One side of a water monitor's barrel is turned and carried here. Distances run outward along the elevation axis from the barrel's middle.

- Yoke arm: flat face at 114 mm, 96 mm across, three M8 screws at 39 mm radius, at 70°, 190° and 310° from the front over the top, hollow dowels 10 mm across round the first and last, O-ring 57 × 2.5 mm.
- Race ring: 87 mm across, from 61 to 72 mm, put in from the barrel's side; a ring nut M90 × 1 from 56 to 61 mm holds it against up to 2.7 kN. Its filling hole is at 320° and its clocking pocket at 240°, both at 67.5 mm; its grease relief is at 270°, at 63.2 mm.
- Worm wheel: 83 mm across, 14 mm wide, centred at 82 mm.
- Trunnion: 54 mm across from 93 to 109 mm, with a 3 mm pressure ring and a 2 mm grease ring.
- Worm: 49.2 mm off the axis at 82 mm, above and behind it; bearings 24 × 28 and 21 × 18 mm, held by a cap M26 × 1.5 on the motor's side; gearmotor face 88 mm one way, back and down at 43.5°, encoder adapter, 20 mm across, 60 mm the other.
- Gearmotor: 30 mm pilot on the worm's axis, four M5 screws on a 58 mm square, whose middle lies 10 mm nearer the elevation axis.
- Torque 100 N m driven, 191 N m when someone pulls at the nozzle. Wet, outdoors. 400 yearly.

The worm tube crosses the drum at a tangent, so I cast the housing in sand from A356 and part it through the worm's axis at 82 mm, with 1.5° draft.

Everything on the trunnion enters from the barrel's side, so the bores step down outward: thread M90 × 1, ring seat 87 mm, gear room 84.5 mm, seal bore 54.5 mm. The wheel clears the room by 0.7 mm. The 1.25 mm step at 72 mm locates the ring, and the nut takes the arm's pull. The drum's wall is thinnest outside the thread, about 3 mm.

The outer face carries the O-ring groove, three M8 holes and two dowel seats 3.4 mm deep. The screw holes are drilled 22.5 mm deep and break 1.5 mm into the gear room, so the screws' thread locker must seal as well.

A pad 6 mm thick takes the gearmotor. Two small ribs carry the nipple, the ball plug and the screw that clocks the race. Weep and relief holes look down. The 2.5 mm drain between the worm's seal and the encoder adapter is turned 45° about the worm's axis, toward the drum: straight toward the barrel it would run level, and leave water 7 mm deep against the seal. Turned, it falls at 31° and leaves 2 mm in the corner, 0.8 mm below the shaft where that leaves the seal.

The model, in FreeCAD:

```python
"""Drive housing. z runs outward along the elevation axis from the barrel's middle, x along the worm toward the encoder; above and below are meant along z."""

import math
import FreeCAD as App
import Part
from FreeCAD import Vector

DRAFT = 1.5  # of all sand castings
LEAN = math.tan(math.radians(DRAFT))
ROOT = 2.2  # radius where cast bodies meet
EDGE_BREAK, EDGE_RUN_OUT = 0.4, 0.5  # chamfer round the housings' cut faces, and how far it runs on into a blend beside them
RING_WALL = 11.5  # of the race ring
DIRT_CORD = 2
SEAL_CORD = 3
SQUEEZE, STILL_SQUEEZE = 0.11, 0.2  # of rings that slide, which are fitted with silicone grease, and of those that don't
GROOVE_WIDE = 1.35  # groove width in cords
GREASE_RING = 3
WEEP = 7
PRESSURE_RING = 11.7
WEEP_D, WEEP_W, WEEP_DEEP = 2.5, 2.8, 1.5  # hole and groove
SEAL_GAP = 0.25  # a side, between the trunnion's seal land and this housing; the races' play takes up 0.13 of it at most
PLUG_D = 8
NIPPLE_D = 6
ELEVATION_CENTRES = 49.2
CASE_R = 16  # half the thickness of the worm case
CASE_END = 60
DRIVE_CASE_BACK = -12
PAD_X, PAD_T = -88, 6  # motor pad: its face and thickness
PAD_W, PAD_CORNER = 72, 3  # its width at the parting, and the radius of its corners
WORM_BORE, BORE_PLAY = 24, 0.02  # at the top of H7, so that the bearings slide in
FAR_BEARING = (12, 21, 18)
FAR_SHOULDER = 21
BORE_END = FAR_SHOULDER + FAR_BEARING[2]
FAR_SEAL = (FAR_BEARING[0], 20, 4)
FAR_SEAL_X = BORE_END + 2.5
WEB_BORE = 17
CAP_THREAD = 26
CAP_PITCH = 1.5
CAP_TAPPED, CAP_DRILLED = -74, -71.5
PAD_RING = 36  # an O-ring seals the gearhead on its pad
GEARHEAD = 70
GEARHEAD_OFFSET = 10
GEARHEAD_HOLES = 58  # square, on the 82 mm circle
PILOT_D, PILOT_L = 30, 3
ADAPTER_PILOT = FAR_SEAL[1]
ADAPTER_SCREW = 5
ADAPTER_SCREW_X = 54.5
ADAPTER_DRAIN_X = 47
ADAPTER_DRAIN_TURN = 45  # about the worm's axis, toward the drum: straight toward the barrel the drain would run level
ARM_FACE = 114
ARM_FLANGE_D = 96
SCREW_R, SCREW_ANGLES = 39, (70, 190, 310)  # from the front, over the top
FACE_RING, FACE_CORD = 57, 2.5
DOWEL_D = 10
DOWEL_ANGLES = SCREW_ANGLES[::2]
DOWEL_IN = 3.4
SEAM = 56
ELEVATION_RACE = 64
JOURNAL_SEAL = 54
DRIVE_ROW = 67.5
ROOM_END = 93
RELIEF_APART = 4.3  # from a ball row to its grease relief
DRIVE_RING = ELEVATION_RACE + 2 * RING_WALL
DRIVE_RING_END = 72
NUT_THREAD = 90
NUT_RELIEF = (61, 62.7)
DRIVE_ROOM = 84.5
WHEEL_X = 82
DRIVE_ANGLE = 43.5  # the elevation motor points back and down by this
DRIVE_PORT_ANGLE, DRIVE_RIB_R = 320, 54
DOG_ANGLE, DRAIN_ANGLE = 240, 270  # the dog screw only clocks the drive race; weep and relief holes look down
PORT_RIB_W = 16
NIPPLE_X = 88
SCREW_THREAD, SCREW_DRILL = 19.5, 22.5
UP = Vector(0, 0, 1)


def outline(points, plane):
    """A closed wire; plane turns a pair into a point in space. A point's third item is a point that an arc to it passes through."""
    edges = []
    for a, b in zip(points, points[1:] + points[:1]):
        start, end = plane(*a[:2]), plane(*b[:2])
        if len(b) == 3:
            edges.append(Part.Arc(start, plane(*b[2]), end).toShape())
        else:
            edges.append(Part.LineSegment(start, end).toShape())
    return Part.Wire(edges)


def turned(points):
    """A half section, revolved about the elevation axis."""
    return Part.Face(outline(points, lambda r, z: Vector(r, 0, z))).revolve(Vector(0, 0, 0), UP, 360)


def groove(r, root, wide, z):
    return [(r, z - wide / 2), (root, z - wide / 2), (root, z + wide / 2), (r, z + wide / 2)]


def ring_groove(r, across, cord, z, squeeze=SQUEEZE):
    """In a shaft or bore of radius r; across: the diameter of the face that the ring presses on."""
    return groove(r, across / 2 + math.copysign((1 - squeeze) * cord, r - across / 2), 2 * round(GROOVE_WIDE * cord / 2, 1), z)


def face_groove(bore, cord):
    """Inner radius, width and depth. The ring is stretched onto the inner wall, and stays there."""
    return (bore + 1) / 2, round(GROOVE_WIDE * cord + 0.01, 1), (1 - STILL_SQUEEZE) * cord


FACE_GROOVE = face_groove(FACE_RING, FACE_CORD)
PAD_GROOVE = face_groove(PAD_RING, DIRT_CORD)


def seal_bore(land, start):
    r = land / 2 + SEAL_GAP
    return [(r + 0.4, start), (r, start + 0.4), *ring_groove(r, land, DIRT_CORD, start + GREASE_RING), *groove(r, r + WEEP_DEEP, WEEP_W, start + WEEP),
            *ring_groove(r, land, SEAL_CORD, start + PRESSURE_RING)]


def swivel_bore(ring, start, ring_end, room):
    return [(ring / 2 + 0.4, start), (ring / 2, start + 0.4), (ring / 2, ring_end), (room / 2, ring_end), (room / 2, ROOM_END), *seal_bore(JOURNAL_SEAL, ROOM_END), (JOURNAL_SEAL / 2 + SEAL_GAP, ARM_FACE)]


def nut_socket():
    r, (start, end) = NUT_THREAD / 2, NUT_RELIEF
    return [(r + 0.3, SEAM), (r, SEAM + 0.3), (r, start), (r + 0.2, start), (r + 0.2, end)]


def drive_bore():
    return swivel_bore(DRIVE_RING, NUT_RELIEF[1], DRIVE_RING_END, DRIVE_ROOM)


def on_axis(points):
    """An outline closed along the axis."""
    return [(0, points[0][1]), *points, (0, points[-1][1])]


def radial(angle, r, z):
    """The point at that angle, r from the axis."""
    return Vector(r * math.cos(math.radians(angle)), r * math.sin(math.radians(angle)), z)


def drive_angle(angle):
    """An angle about the elevation axis, in the drive housing's own frame."""
    return DRIVE_ANGLE - angle


def port_holes(ports):
    """A port is (angle, height, diameter, outer face, inner end)."""
    return [Part.makeCylinder(d / 2, face + 1 - end, radial(angle, end, z), radial(angle, 1, 0)) for angle, z, d, face, end in ports]


def tapped_holes(places, d, drill, threaded, deep):
    """Blind holes that go down from their mouths."""
    return [Part.makeCylinder(r, length, place, -UP) for place in places for r, length in ((d / 2, threaded), (drill / 2, deep))]


def face_ring_room(centre, out, inner, wide, deep):
    """The centre lies in the sealing face, which looks out."""
    return Part.makeCylinder(inner + wide, deep, centre, -out).cut(Part.makeCylinder(inner, deep, centre, -out))


def drafted_end(at, angle):
    """A large block that ends at a point and looks outward at that angle, drafted both ways from the point's height."""
    high, far = 40, 200
    profile = [(0, 0), (-high * LEAN, high), (-far, high), (-far, -high), (-high * LEAN, -high)]
    block = Part.Face(outline(profile, lambda x, z: Vector(x, -far, z))).extrude(Vector(0, 2 * far, 0))
    block.Placement = App.Placement(at, App.Rotation(UP, angle))
    return block


def drafted_corner(wide, high, r):
    """The arc from a drafted side, which is wide at the parting, to a level face: its start, middle and end."""
    lean = math.radians(DRAFT)
    x, y = wide - (high - r) * LEAN - r / math.cos(lean), high - r
    return [(x + r * math.cos(a), y + r * math.sin(a)) for a in (lean, (lean + math.pi / 2) / 2, math.pi / 2)]


def meeting_edges(whole, *bodies):
    """The edges along which the bodies meet."""
    def lies_on_all(edge):
        middle = Part.Vertex(edge.valueAt((edge.FirstParameter + edge.LastParameter) / 2))
        return all(body.Shells[0].distToShape(middle)[0] < 0.01 for body in bodies)
    return [edge for edge in whole.Edges if lies_on_all(edge)]


def pad_outline(centres, z, grow=0, depth=0):
    """The motor pad as it is faced; its sides are drafted from the parting."""
    wide = PAD_W / 2 + grow / math.cos(math.radians(DRAFT))
    side, middle, level = drafted_corner(wide, GEARHEAD / 2 + grow, PAD_CORNER + grow)
    flip = lambda p, i, j: (i * p[0], j * p[1])
    points = [(wide, 0), side, (*level, middle),
              flip(level, -1, 1), (*flip(side, -1, 1), flip(middle, -1, 1)),
              (-wide, 0), flip(side, -1, -1), (*flip(level, -1, -1), flip(middle, -1, -1)),
              flip(level, 1, -1), (*flip(side, 1, -1), flip(middle, 1, -1))]
    return outline(points, lambda y, h: Vector(PAD_X + depth, GEARHEAD_OFFSET - centres + y, z + h))


def case_end_outline(centres, z, back, grow=0, depth=0):
    """The worm case's end at the encoder, as it is faced."""
    r = CASE_R + grow
    wide = centres + back + grow / math.cos(math.radians(DRAFT))
    narrow = wide - r * LEAN
    points = [(0, -r, (-r, 0)), (narrow, -r), (wide, 0), (narrow, r), (0, r)]
    return outline(points, lambda y, h: Vector(CASE_END - depth, y - centres, z + h))


def worm_case(centres, z, back, drum):
    """The slab round a worm, with its motor pad. back: where the slab ends on the wheel's side; drum: the radius that it blends into."""
    inner, blend = PAD_X + PAD_T - 2, 4
    slab = [(-centres, z - CASE_R, (-centres - CASE_R, z)), (0, z - CASE_R), (0, z + CASE_R), (-centres, z + CASE_R)]
    slab = Part.Face(outline(slab, lambda y, h: Vector(inner, y, h))).extrude(Vector(CASE_END - inner, 0, 0))
    r, low, high = drum, z - CASE_R + 0.3, z + CASE_R - 0.3
    arc_r = blend + 0.5
    middle = blend / 2 - (arc_r - math.sqrt(arc_r ** 2 - blend ** 2 / 2)) / math.sqrt(2)
    ring = turned([(r - 3, low - blend), (r, low - blend), (r + blend, low, (r + middle, low - middle)),
                   (r + blend, high), (r, high + blend, (r + middle, high + middle)), (r - 3, high + blend)])
    slope = math.degrees(math.atan2(back - (CASE_R + 12 - centres), -38 - inner))
    slab = slab.fuse(ring)
    for angle in (90, 90 + slope):
        slab = slab.common(drafted_end(Vector(-38, back, z), angle))
    pad = Part.Face(pad_outline(centres, z)).extrude(Vector(PAD_T + 4, 0, 0))
    pad = pad.common(drafted_end(Vector(PAD_X + PAD_T + 0.6, -centres, z), 0))
    case = slab.fuse(pad)
    return case.makeFillet(ROOT, meeting_edges(case, slab, pad))


def worm_case_chamfers(centres, z, back):
    """What breaks the edges round the motor pad and the encoder's end: a 90 degree vee along each outline."""
    deep = EDGE_BREAK + 2 * EDGE_RUN_OUT
    chamfers = []
    for level in (lambda grow, depth: pad_outline(centres, z, grow, depth), lambda grow, depth: case_end_outline(centres, z, back, grow, depth)):
        outer = Part.makeLoft([level(deep, 0), level(0, deep)], True, True)
        inner = Part.makeLoft([level(-EDGE_BREAK, 0), level(deep - EDGE_BREAK, deep)], True, True)
        chamfers.append(outer.cut(inner))
    return chamfers


def turned_rims(housing, *heights):
    """The outer edges of a housing's turned end faces."""
    return [edge for edge in housing.Edges if any(edge.CenterOfMass.isEqual(Vector(0, 0, z), 0.01) for z in heights)]


def motor_holes(centres, z):
    return [(GEARHEAD_OFFSET - centres + i * GEARHEAD_HOLES / 2, z + j * GEARHEAD_HOLES / 2) for i in (-1, 1) for j in (-1, 1)]


def worm_bore():
    """From the pad: the gearhead's pilot, the cap's thread, both bearing seats, the web, and the seat of seal and adapter."""
    pilot, near, far = ((d + BORE_PLAY) / 2 for d in (PILOT_D, WORM_BORE, FAR_BEARING[1]))
    thread, drill, web, seal, floor = CAP_THREAD / 2, (CAP_THREAD - CAP_PITCH) / 2, WEB_BORE / 2, ADAPTER_PILOT / 2, PAD_X + PILOT_L + 0.3
    return [(pilot + 0.5, PAD_X), (pilot, PAD_X + 0.5), (pilot, floor), (thread, floor), (thread, CAP_TAPPED), (drill, CAP_TAPPED), (drill, CAP_DRILLED), (near, CAP_DRILLED),
            (near, FAR_SHOULDER - 0.5), (near - 0.25, FAR_SHOULDER - 0.5), (far, FAR_SHOULDER - 0.05), (far, BORE_END), (web, BORE_END), (web, FAR_SEAL_X), (seal, FAR_SEAL_X), (seal, CASE_END - 0.3), (seal + 0.3, CASE_END)]


def worm_room(centres, z):
    """What is cut along a worm: its bore, the pad's ring groove and holes, and from the barrel's side the adapter's set screw and drain."""
    section = Part.Face(outline(on_axis(worm_bore()), lambda r, x: Vector(x, -centres, z + r)))
    room = [section.revolve(Vector(0, -centres, z), Vector(1, 0, 0), 360)]
    room.append(face_ring_room(Vector(PAD_X, -centres, z), Vector(-1, 0, 0), *PAD_GROOVE))
    for y, height in motor_holes(centres, z):
        room.append(Part.makeCylinder(2.75, PAD_T + 1, Vector(PAD_X, y, height), Vector(1, 0, 0)))
    for x, d, turn in ((ADAPTER_SCREW_X, ADAPTER_SCREW, 0), (ADAPTER_DRAIN_X, WEEP_D, ADAPTER_DRAIN_TURN)):
        turn = math.radians(turn)
        room.append(Part.makeCylinder(d / 2, (CASE_R + 2) / math.cos(turn), Vector(x, -centres, z), Vector(0, math.sin(turn), -math.cos(turn))))
    return room


def rib_section(reach, down, up):
    """From the parting's height, with round edges below and above."""
    low, high = drafted_corner(reach, down, 2.5), drafted_corner(reach, up, 2.5)
    low = [(x, -y) for x, y in low]
    return [(0, -down), low[2], (*low[0], low[1]), (reach, 0), high[0], (*high[2], high[1]), (0, up)]


def rib(angle, r, width, parting, down, up):
    """A rib with round edges on a housing, drafted both ways from the parting."""
    corner, long = 4, 20
    half = width / 2 - corner
    middle = Part.Face(outline(rib_section(long, down, up), lambda u, v: Vector(r - long + u, -half, parting + v))).extrude(Vector(0, 2 * half, 0))
    side = Part.Face(outline(rib_section(corner, down, up), lambda u, v: Vector(r - long, half + u, parting + v))).extrude(Vector(long - corner, 0, 0))
    turn = Part.Face(outline(rib_section(corner, down, up), lambda u, v: Vector(r - corner + u, half, parting + v))).revolve(Vector(r - corner, half, 0), UP, 90)
    others = [side, turn] + [part.mirror(Vector(0, 0, 0), Vector(0, 1, 0)) for part in (side, turn)]
    pad = middle.fuse(others).removeSplitter()
    pad.rotate(Vector(0, 0, 0), UP, angle)
    return pad


def rib_face(r, parting, z):
    return r - abs(z - parting) * LEAN


def drive_ports():
    """Nipple, ball plug, dog screw, the race's grease relief and the weep hole."""
    rows = [(DRIVE_PORT_ANGLE, NIPPLE_X, NIPPLE_D, DRIVE_RIB_R, DRIVE_ROOM), (DRIVE_PORT_ANGLE, DRIVE_ROW, PLUG_D, DRIVE_RIB_R, DRIVE_RING), (DOG_ANGLE, DRIVE_ROW, PLUG_D, DRIVE_RIB_R, DRIVE_RING),
            (DRAIN_ANGLE, DRIVE_ROW - RELIEF_APART, WEEP_D, DRIVE_R, DRIVE_RING), (DRAIN_ANGLE, ROOM_END + WEEP, WEEP_D, DRIVE_R, JOURNAL_SEAL + WEEP_DEEP)]
    return [(drive_angle(a), z, d, rib_face(r, WHEEL_X, z), bore / 2 - 0.5) for a, z, d, r, bore in rows]


DRIVE_R = ARM_FLANGE_D / 2 + (ARM_FACE - WHEEL_X) * LEAN


def flange_face():
    """What is milled in a housing's outer face: the ring groove, three M8 holes and two seats for dowels."""
    places = lambda angles: [radial(drive_angle(a), SCREW_R, ARM_FACE) for a in angles]
    cuts = [face_ring_room(Vector(0, 0, ARM_FACE), UP, *FACE_GROOVE)]
    cuts += tapped_holes(places(SCREW_ANGLES), 8, 6.8, SCREW_THREAD, SCREW_DRILL)
    cuts += [Part.makeCylinder(DOWEL_D / 2, DOWEL_IN, place, -UP) for place in places(DOWEL_ANGLES)]
    return cuts


def drive_casting():
    r = DRIVE_R
    casting = turned(on_axis([(r - (WHEEL_X - SEAM) * LEAN, SEAM), (r, WHEEL_X), (ARM_FLANGE_D / 2, ARM_FACE)]))
    casting = casting.fuse(worm_case(ELEVATION_CENTRES, WHEEL_X, DRIVE_CASE_BACK, r - 0.9))
    for angle, up in ((DRIVE_PORT_ANGLE, NIPPLE_X + 8 - WHEEL_X), (DOG_ANGLE, 5)):
        pad = rib(drive_angle(angle), DRIVE_RIB_R, PORT_RIB_W, WHEEL_X, WHEEL_X - SEAM - 2, up)
        joined = casting.fuse(pad)
        casting = joined.makeFillet(2, meeting_edges(joined, casting, pad))
    return casting


housing = drive_casting()
housing = housing.makeChamfer(EDGE_BREAK, EDGE_BREAK, turned_rims(housing, SEAM, ARM_FACE))
cuts = worm_case_chamfers(ELEVATION_CENTRES, WHEEL_X, DRIVE_CASE_BACK)
cuts.append(turned(on_axis(nut_socket() + drive_bore())))
cuts += worm_room(ELEVATION_CENTRES, WHEEL_X)
cuts += flange_face()
cuts += port_holes(drive_ports())
for tool in cuts:
    housing = housing.cut(tool)

result = housing
Part.show(result)
```
